Closes the cell bay in a toy robot's back. Datum: centre line, on the door's ledge, at the screw's axis; "up" is along the cells.

- Three AA cells, up to 14.5 mm across, at 0 and 14.7 to each side, axes 0.8 below the ledge.
- Bay end walls: outer faces at 2.3 and 61.4 up. They follow the cells and rise to 6.7 above the ledge.
- Opening: 47.5 wide.
- Catch beyond the upper wall: a slot 14.6 wide, ending at 63.7 up, its roof 8.2 above the ledge.
- Screw: 2.2 thread, 4.2 head, drawn down on a rim 6.8 above the ledge. It stays with the door: a nylon washer, 4 across, grips its 1.6 neck under the door, and both slide with the door in a slot.
- The door goes on by sliding 2 up, and must come off the same way with one thumb.
- Load: 67 N outward at its middle for ten seconds.
- Opens only with a tool. 100,000 a year.

One screw has to hold a door 59 mm long, so the other end must hook. A tongue 14 mm wide stands 1.8 beyond the upper end and slides under the catch; 2 mm of travel frees it. At the lower end a lug of the same width carries the screw in a 2.5 hole.

The section follows the cells: round over the outer two, flat between, with an inner radius of 7.6 and a 1.3 wall. It stays open at both ends, because the bay's end walls close it there, and a simple core can form it.

Under 67 N each end takes about 33.5 N. At the lug's root that is at most 33.5 × 2.3 / 3.9 mm³ = 20 MPa, which ABS bears for ten seconds. Three ribs, 0.4 high, give the thumb its grip. The part is moulded, and its edge gate must be trimmed flush, since the side gap is only 0.19.

The part in build123d (millimetres):

```python
"""Battery door. Y runs up along the cells and Z outward; the brief's datum lies at (0, 110.4, 9.4)."""

import math
from functools import cache
from itertools import pairwise
from build123d import *

DRAFT = 1.5
PIN_DRAFT = 0.8
FAR = 42  # well above the door's outside
SCREW_HEAD = 4.2
PILOT = 1.75
CLEAR = 2.5
BOSS = 4.4
SPIGOT = 1.2
PEG, PEG_L = 2.2, 2


def box(x0, x1, y0, y1):
    return [(x0, y0), (x1, y0), (x1, y1), (x0, y1)]


CELL_PITCH, CELL_Z = 14.7, 8.6
BAY_LOW = 114
BAY_HIGH = 170.5
BAY_WALL = 1.3
DOOR_SEAT, DOOR_IN, DOOR_T, DOOR_SLIDE = 9.4, 7.6, 1.3, 2
DOOR_SCREW, DOOR_TAB_W = (0, 110.4), 14
DOOR_TOP = CELL_Z + DOOR_IN
UP = (Align.CENTER, Align.CENTER, Align.MIN)
CUT, KEEP = Mode.SUBTRACT, Mode.INTERSECT


def slope(degrees):
    return math.tan(math.radians(degrees))


def outline(points, z=0, grow=0):
    """A closed wire through the points, grown outward."""
    flat = [Vector(*p[:2]) for p in points]
    way = math.copysign(1, sum(a.cross(b).Z for a, b in zip(flat, flat[1:] + flat[:1])))
    moved = []
    for before, here, after in zip(flat[-1:] + flat[:-1], flat, flat[1:] + flat[:1]):
        a, b = ((q - p).normalized().cross(Vector(0, 0, way)) for p, q in ((before, here), (here, after)))
        moved.append(here + (a + b) * (grow / (1 + a.dot(b))) + Vector(0, 0, z))
    straight = lambda k: (flat[k] - flat[k - 1]).cross(flat[(k + 1) % len(flat)] - flat[k]).length < 1e-6
    corners = [k for k, p in enumerate(points) if len(p) == 2 and not straight(k)]
    runs = [(moved * 2)[i:j + 1] for i, j in pairwise([*corners, corners[0] + len(points)])]
    curved = [any(len(p) > 2 for p in (points * 2)[i:j]) for i, j in pairwise([*corners, corners[0] + len(points)])]
    return Wire([Edge.make_spline(run) if curve else Edge.make_line(run[0], run[-1]) for run, curve in zip(runs, curved)])


def prism(points, z0=-0.5, z1=FAR, grow=0, draft=DRAFT, true_at=None):
    """An outline drawn from z0 to z1, narrowing upward by draft; it has its true size at z0 or at true_at."""
    at = z0 if true_at is None else true_at
    return Solid.make_loft([outline(points, z, grow - (z - at) * slope(draft)) for z in (z0, z1)], ruled=True)


def shared(body, *limits):
    with BuildPart() as part:
        add(body)
        add(limits, mode=KEEP)
    return part.part


def taper(d, z0, z1, draft=PIN_DRAFT, mode=Mode.ADD):
    """A round pin, boss or hole of d at z0, which widens toward z1."""
    wide = d + 2 * abs(z1 - z0) * slope(draft)
    with Locations((0, 0, min(z0, z1))):
        if draft:
            Cone(*((d / 2, wide / 2) if z1 > z0 else (wide / 2, d / 2)), abs(z1 - z0), rotation=(0, 0, 37), align=UP, mode=mode)
        else:
            Cylinder(d / 2, abs(z1 - z0), rotation=(0, 0, 37), align=UP, mode=mode)


def shell(skin, room, screws=(), pegs=()):
    """A half shell: its skin less its room, with spigots and pegs that stand past the parting."""
    add(skin)
    add(room, mode=CUT)
    if screws or pegs:
        add(spigots(screws, pegs))


def spigots(screws, pegs):
    with BuildPart() as part:
        for spot in screws:
            with Locations(spot):
                taper(BOSS, 0, -SPIGOT, draft=-2)
                taper(PILOT + 0.04, 0, -SPIGOT, draft=3, mode=CUT)
        for spot in pegs:
            with Locations(spot):
                taper(PEG, 0, -PEG_L, draft=-2)
    return part.part


def arch(grow, y0, y1):
    """The door's inner section, grown: round over the outer cells and flat between them."""
    with BuildPart() as part:
        with BuildSketch(Plane.XZ.offset(-y1)) as section:
            with Locations((0, CELL_Z)):
                SlotCenterToCenter(2 * CELL_PITCH, 2 * (DOOR_IN + grow))
        extrude(section.sketch, y1 - y0)
    return part.part


@cache
def battery_door_skin():
    low, high, top = BAY_LOW - BAY_WALL, BAY_HIGH + BAY_WALL, DOOR_TOP + DOOR_T
    with BuildPart() as skin:
        add(shared(arch(DOOR_T, low - 1, high + 1), prism(box(-30, 30, low, high), DOOR_SEAT, draft=PIN_DRAFT)))
        for end, inside in ((high + DOOR_SLIDE - 0.2, high - 2), (DOOR_SCREW[1] - SCREW_HEAD / 2 - 1, low + 2)):  # tongue and lug
            add(prism(box(-DOOR_TAB_W / 2, DOOR_TAB_W / 2, *sorted((end, inside))), DOOR_SEAT, top, draft=PIN_DRAFT, true_at=top))
        with Locations(DOOR_SCREW):
            taper(CLEAR, DOOR_TOP - 0.3, top, draft=0, mode=CUT)
        with Locations((0, low + 8, top)):  # a grip for the thumb
            with GridLocations(1, 2.5, 1, 3):
                Box(12, 1, 0.8)
    return skin.part


def battery_door_room():
    return arch(0, DOOR_SCREW[1] - 6, BAY_HIGH + 6)


with BuildPart() as part:
    shell(battery_door_skin(), battery_door_room())

result = part.part
```
